Our coating chamber is a round vacuum pot of 305 mm bore. Its pump port, 63 mm wide, lies 100 mm off the axis, so gas is drawn to one side. I need a baffle over the floor that evens out the draw around the platen's edge.

Heights are from the chamber floor:
- Three posts, 10 mm across and 40 mm tall, carry the baffle. They stand on a 240 mm circle at 90°, 210° and 330°, over M5 threads in the floor.
- The platen is 225 mm across, with its underside at 67 mm. It goes in from above, after the baffle, with its stem attached. The stem's 78 mm foot has to pass through the baffle; its 25 mm neck then stays in the opening.

The platen reaches 400 °C, the floor 120 °C. Reactive vapours coat the baffle, so it must come out for stripping. We build twenty a year.

The pump pulls from one side, so the plate must resist the flow equally all round. Twenty-four 16 mm holes on a 268 mm circle are meant to do this. They begin at 126 mm radius, outside the platen's 112.5 mm, where the gas comes down.

The disc is 300 mm across, which leaves 2.5 mm to the wall for lifting it in and out. The centre hole is 82 mm, because the 78 mm foot has to pass with 2 mm all round. That has a price: with only the 25 mm neck left in it, the hole is open by 0.785 x (82² - 25²) = 4,800 mm², as much as the 24 holes together. Much of the gas can go that way, so evenness is still to be tested.

The part is flat, so it is laser-cut from 2 mm 316L, without tooling. It weighs about 1 kg, little for three posts. Electropolishing leaves a smooth surface that holds less vapour.

CAD program (CadQuery, mm):

```python
"""Distributor. z = 0 is its underside, 40 mm above the chamber floor."""

import cadquery as cq

CLEAR = {3: 3.4, 4: 4.5, 5: 5.5, 6: 6.6, 8: 9, 10: 11, 12: 13.5}
DISTRIBUTOR = (82, 300, 2)

inside, outside, length = DISTRIBUTOR

result = (
    cq.Workplane("XY")
    .circle(outside / 2)
    .circle(inside / 2)
    .extrude(length)
    .cut(cq.Workplane("XY").polarArray(268 / 2, 7.5, 360, 24).circle(16 / 2).extrude(length))
    .cut(cq.Workplane("XY").polarArray(240 / 2, 90, 360, 3).circle(CLEAR[5] / 2).extrude(length))
)
```
